- This foot must keep a two-legged walking toy upright by itself while the other foot is in the air.
- Datum: the point on the floor below the hip, and the toy's middle plane.
- Weight: 0.5 N, acting in the middle plane, anywhere from 8 mm ahead of the hip to 1 mm behind it.
- Leg: three tabs, 4.0 mm long, centred 9.4, 6.1 and 2.8 mm ahead of the hip, 16.5 mm to the left of the middle plane. The middle one is solid, 1.7 × 3.0 mm. The outer two are springy leaves, 2.8 mm wide, whose outer faces lie 0.83 mm beyond those centres; they have barbs of 0.15 mm that need a ledge 3.1 mm below the leg's underside. The tabs may not touch the floor.
- The opposite leg comes down to the floor from 13 mm right of the middle plane outward. Its foot is lifted over this one, by about 8 mm under its hip.
- Desks and floors; pushed on by a child's hand. 200,000 a year.

The leg stands 16.5 mm to one side of the weight, so the sole has to reach across the middle plane. A full plate would do that but leaves the other foot no room on the floor. I use a U: a bar under the leg and two prongs that end 11.2 mm beyond the middle, short of the opposite leg. The foot runs from 17 mm ahead of the hip to 27 mm behind, well past the weight at both ends.

The bar is 4.1 mm high, just over the tabs' length. The prongs are only 2.8 mm high with bevelled tops, so that the other foot can pass over. With the whole weight on one tip, the moment is 0.5 × 24 = 12 N mm, about 3 MPa in the hollow section.

It is moulded in ABS, parted on the sole, and cored from below to walls of about 1.1 mm, and 1.3 to 1.6 mm at the sides of the prongs. At the heel about 4 mm stays solid between the channels of bar and prong, and may show a sink mark. Round the tabs the bar stays solid: three slots take them, the middle one with two crush ribs, and a pocket in the sole, 1.0 mm deep, gives the barbs their ledge.

A plain press fit would be too tight for a child. With the solid tab 0.05 mm oversize both ways, at about 16 MPa on 29 mm², with friction of 0.3, it would take some 140 N to push on. So the middle slot is 1.75 × 3.05 mm, which clears the tab, with one crush rib, 0.3 mm wide and 0.05 mm high, on each of its two short sides. Each rib is crushed by 0.025 mm: at the yield stress of ABS, about 45 MPa, on 1.4 mm² in all, with the same friction, that takes 19 N. The barbs add about 10 N, so the foot goes on with about 30 N. The tab's end is square on those sides, so the ribs slope at the top to let it in. The slots are therefore cored from above, down to the pocket.

The part in build123d (millimetres):

```python
"""Foot left. Drawn as it stands, with the hip above its origin."""

import math
from build123d import *

LEAN = math.tan(math.radians(1))
PRESS = 0.05
FOOT_H = 4.1
LEG_RIM = 16.5
TAB_X, TAB_SIZE = (-9.4, -6.1, -2.8), (1.7, 4.0, 3.0)  # the middle tab is pressed into the foot
TAB_GRIP = 3.1
TAB_BARB = 0.15
TAB_PLAY, CRUSH_W, CRUSH = 0.05, 0.3, 0.05  # the middle slot clears its tab, and two crush ribs grip it: on with about 30 N, barbs included
FOOT_X, FOOT_Y = (-17, 27), (-19.5, 11.2)
FOOT_BAR_W, FOOT_WIDE_W, FOOT_WIDE_X = 4.4, 6.4, (0, 19)
FOOT_PRONG_W, FOOT_PRONG_H, FOOT_BEVEL, FOOT_WALL = 5.7, 2.8, 1.1, 1.1


def profile(corners, inset=0.0, at=Plane.XY):
    """The face inside an outline, set back by inset, on a plane."""
    rows = [(*c, 0, 0)[:4] for c in corners]
    points = [Vector(x, y) for x, y, _, _ in rows]
    chords = [b - a for a, b in zip(points, points[1:] + points[:1])]
    swings = [math.degrees(2 * math.atan(2 * row[3] / chord.length)) for row, chord in zip(rows, chords)]
    moved, radii = [], []
    for k, point in enumerate(points):
        before = chords[k - 1].normalized().rotate(Axis.Z, 90 + swings[k - 1])
        after = chords[k].normalized().rotate(Axis.Z, 90 - swings[k])
        moved.append(point + (before + after) * (inset / (1 + before.dot(after))))
        radii.append(rows[k][2] and max(rows[k][2] - math.copysign(1, before.cross(after).Z) * inset, 0.2))
    edges = []
    for a, b, swing in zip(moved, moved[1:] + moved[:1], swings):
        middle = (a + b) / 2 + (b - a).rotate(Axis.Z, -90) * (math.tan(math.radians(swing / 2)) / 2)
        edges.append(Edge.make_three_point_arc(a, middle, b) if swing else Edge.make_line(a, b))
    face = Face(Wire(edges))
    for point, radius in zip(moved, radii):
        if radius:
            face = face.fillet_2d(radius, [face.vertices().sort_by_distance(point)[0]])
    return at * face


def through(faces, ruled=True):
    return Solid.make_loft([face.outer_wire() for face in faces], ruled)


def drafted(corners, start, end, inset=0.0, at=Plane.XY, lean=LEAN):
    """An outline raised from start to end; it narrows toward the end."""
    return through([profile(corners, inset, at.offset(start)), profile(corners, inset + lean * abs(end - start), at.offset(end))])


def slab(corners, start, end, at=Plane.XY):
    return Solid.extrude(profile(corners, 0, at.offset(start)), at.z_dir * (end - start))


def box(x0, x1, y0, y1, radius=0.0):
    (x0, x1), (y0, y1) = sorted((x0, x1)), sorted((y0, y1))
    return [(x0, y0, radius), (x1, y0, radius), (x1, y1, radius), (x0, y1, radius)]


def around(place, size, radius=0.0):
    x, y = tuple(place)[:2]
    return box(x - size[0] / 2, x + size[0] / 2, y - size[1] / 2, y + size[1] / 2, radius)


def foot_bar():
    """The outline of the outer bar: wider at the leg's sockets and at the heel."""
    (front, back), out, (a, b) = FOOT_X, FOOT_Y[0], FOOT_WIDE_X
    narrow, wide, step = out + FOOT_BAR_W, out + FOOT_WIDE_W, FOOT_WIDE_W - FOOT_BAR_W
    return [(front, out, 1.6), (back, out, 1.6), (back, wide, 0.6), (b + step, wide, 1), (b, narrow, 1), (a + step, narrow, 1), (a, wide, 1), (front, wide, 0.6)]


def foot_prongs():
    return [box(x, x + FOOT_PRONG_W, FOOT_Y[0] + FOOT_BAR_W, FOOT_Y[1], 1.3) for x in (FOOT_X[0] + 0.1, FOOT_X[1] - FOOT_PRONG_W - 0.1)]


def foot_rooms(more=0.0):
    """The channels under the prongs and the bar."""
    out = FOOT_Y[0]
    prongs = [box(p[0][0], p[1][0], out + FOOT_WIDE_W - 0.3, FOOT_Y[1], 1.6) for p in foot_prongs()]
    bar = [box(FOOT_WIDE_X[0] - 1.4, FOOT_X[1], out, out + FOOT_BAR_W, 1.5), box(FOOT_X[0], TAB_X[0] - 1.3, out, out + FOOT_WIDE_W, 1.5)]
    return [*(drafted(p, -1, FOOT_PRONG_H - FOOT_WALL + more, FOOT_WALL - more, lean=0.2) for p in prongs),
            *(drafted(p, -1, FOOT_H - FOOT_WALL + more, FOOT_WALL - more) for p in bar)]


def barb_pocket(more=0.0):
    """The room in the sole for the barbs of the leg's tabs."""
    size = (TAB_X[-1] - TAB_X[0] + TAB_SIZE[0] + 2 * TAB_BARB + 0.3 + 2 * more, TAB_SIZE[2] + 0.3 + 2 * more)
    return slab(around((TAB_X[1], -LEG_RIM), size), -1, FOOT_H - TAB_GRIP + more)


def crush_ribs():
    """The ribs on the short sides of the middle slot. They slope at the top, to let the square end of the tab in."""
    wall = (TAB_SIZE[2] + TAB_PLAY) / 2
    rib = [(wall - CRUSH, 0), (wall + CRUSH, 0), (wall + CRUSH, FOOT_H - 0.2), (wall - CRUSH, FOOT_H - 1)]
    return [slab([(side * y - LEG_RIM, z) for y, z in rib][::side], TAB_X[1] - CRUSH_W / 2, TAB_X[1] + CRUSH_W / 2, Plane.YZ) for side in (1, -1)]


with BuildPart() as foot:
    add(drafted(foot_bar(), 0, FOOT_H))
    chamfer(foot.edges().group_by(Axis.Z)[-1], 0.4)
    for prong in foot_prongs():
        add(through([profile(prong), profile(prong, 0.05, Plane.XY.offset(FOOT_PRONG_H - FOOT_BEVEL)), profile(prong, FOOT_BEVEL, Plane.XY.offset(FOOT_PRONG_H))]))
    add(foot_rooms(), mode=Mode.SUBTRACT)
    for x, play in zip(TAB_X, (-PRESS, TAB_PLAY, -PRESS)):  # sockets for the leg's tabs
        add(slab(around((x, -LEG_RIM), (TAB_SIZE[0] + play, TAB_SIZE[2] + play)), 0, FOOT_H), mode=Mode.SUBTRACT)
    add(crush_ribs())
    add(barb_pocket(), mode=Mode.SUBTRACT)

result = foot.part
```
